- Hangs the hip roll servo of a walking robot under its pelvis. Four a year.
- Datum: the roll axis, along y (backward); x sideways, z up.
- Servo: it comes from behind, with its mounting ledge on the plane y = 33. Six M2.5 threads at x = ±17.3, z = -3, 19 and 41. Its 28 mm horn, on the axis, and a raised cover, 28 mm wide and up to z = 46.1, stand forward of the ledge.
- Pelvis: a flat underside at z = 56.6, with M3 screws from above at x = ±13, y = 25.
- The hip block turns in front. Its back is at y = 25 near the axis, and its servo, which reaches y = 20.1, sweeps a 56 mm radius.
- Load: 10.4 N m about the roll axis at stall.
- Indoors, with falls.

The plate has to join a vertical servo face to a horizontal pelvis, so one fold does it: laser-cut 5052-H32, which bends at a radius of one thickness without cracking.

The tab screws set the thickness. If they alone held the stall torque, each would see 10.4 / 0.026 = 400 N, 6.9 mm from the plate's middle. Half the tab, 24 mm wide, then bears about 130 MPa at 2.28 mm. At 1.9 mm it would reach 190 MPa, its yield.

The window clears horn and cover by 0.4 mm and runs out through the lower edge, which leaves two legs 9.6 mm wide beside the horn for the servo screws. The tab ends at y = 20.3, just behind the sweeping servo. Its two holes take self-clinching M3 nuts, since no spanner gets in there once the hip is hung. At 4.2 mm these holes end only 1.3 mm from the start of the bend, well inside the usual two thicknesses, 4.6 mm. Cut to size, they would be pulled oval by the fold, too poor a fit for the nuts. The laser therefore cuts them at 3 mm, and they are drilled to 4.2 mm after folding, before the nuts are pressed in; the drill takes 0.6 mm a side, and the oval with it. The model shows the finished holes, so the flat pattern for the laser is given the 3 mm ones.

The model, in build123d:

```python
"""Hip plate. The back of the pelvis at one hip; the roll servo bolts to it from behind. Origin on the roll axis."""

from collections import namedtuple
from build123d import *

THICK = 1.9  # sheet of the pelvis and of the hip block's back
STOUT = 2.28  # sheet of this plate
CLEAR = {2: 2.2, 2.5: 2.7, 3: 3.2}  # clearance hole by thread
CLINCH_HOLE = 4.2  # self-clinching nuts and standoffs, M2.5 and M3
CORNER = 2
THROUGH = 250  # length of a cut that passes a whole piece
Servo = namedtuple("Servo", "name half nose tail ledge cover face horn circle screw row holes end")
LARGE = Servo("Large", 20.1, 13, 52.1, 19.5, 23, 27.5, 28, 22, 2.5, 17.3, (3, -19, -41), 11)  # Dynamixel EX-106+
COVER_INSET = 6  # raised cover from the tail
COVER_PLAY = 0.4  # between a bracket and horn or cover
CRADLE_GAP = 3
CRADLE_FACE = LARGE.half + CRADLE_GAP + THICK
ROLL_SERVO_Y = CRADLE_FACE + LARGE.face
PELVIS_TOP = 58.5
PELVIS_BACK = ROLL_SERVO_Y - LARGE.ledge
HIP_PLATE_HALF, HIP_PLATE_FOOT, HIP_TAB_EDGE = 24, -10, 20.3
HIP_TAB_SCREWS = [(-13, 25), (13, 25)]


def strip(t, *points, radius=None):
    """Section of a folded strip: one face runs through the points, and the metal lies to its right."""
    radius = radius or t
    face = [Vector(p) for p in points]
    ways = [(b - a).normalized() for a, b in zip(face, face[1:])]
    rights = [Vector(w.Y, -w.X) for w in ways]
    back = [p + (m + n) * (t / (1 + m.dot(n))) for p, m, n in zip(face, rights[:1] + rights, rights + rights[-1:])]
    with BuildSketch() as section:
        Polygon(*face, *reversed(back), align=None)
        for k in range(1, len(face) - 1):
            inside, outside = (face[k], back[k]) if ways[k - 1].cross(ways[k]).Z > 0 else (back[k], face[k])
            fillet(section.vertices().sort_by_distance(inside)[0], radius)
            fillet(section.vertices().sort_by_distance(outside)[0], radius + t)
    return section.sketch


def outline(*corners, radius=0):
    """A polygon with rounded corners. A corner's third number is its own radius."""
    with BuildSketch() as shape:
        Polygon(*[c[:2] for c in corners], align=None)
        for x, y, *own in corners:
            if r := own[0] if own else radius:
                fillet(shape.vertices().sort_by_distance((x, y, 0))[0], r)
    return shape.sketch


def side_spots(servo, which=(0, 1, 2), rows=(-1, 1)):
    return [(x * servo.row, servo.holes[k]) for x in rows for k in which]


def clear_of(servo):
    """Half the width that a bracket leaves free for horn and cover."""
    return servo.horn / 2 + COVER_PLAY


def holes(plane, spots, d, depth=THROUGH):
    """Holes square to a plane: right through, or so deep."""
    with Locations(plane), Locations(*spots):
        Hole(d / 2, depth)


def pierce(plane, sketch, depth=THROUGH):
    extrude(plane * sketch, depth, both=True, mode=Mode.SUBTRACT)


def servo_window(servo):
    """The opening for horn and raised cover in a plate that lies on a servo's ledges."""
    r, end = clear_of(servo), COVER_INSET - servo.tail - COVER_PLAY
    return outline((r, end, 1), (r, r, r - 0.5), (-r, r, r - 0.5), (-r, end, 1))


face, under = PELVIS_BACK - STOUT, PELVIS_TOP - THICK - STOUT
with BuildPart() as plate:
    extrude(Plane.YZ * strip(STOUT, (face, HIP_PLATE_FOOT), (face, under), (HIP_TAB_EDGE, under)), HIP_PLATE_HALF, both=True)
    fillet(plate.edges().filter_by(Axis.Y).group_by(Axis.Z)[0], CORNER)
    pierce(Plane.XZ.rotated((0, 180, 0)), servo_window(LARGE))
    holes(Plane.XZ, [(x, -y) for x, y in side_spots(LARGE)], CLEAR[2.5])
    holes(Plane.XY, HIP_TAB_SCREWS, CLINCH_HOLE)  # finished size: the laser cuts them at 3 mm, and they are drilled after folding

result = plate.part
```
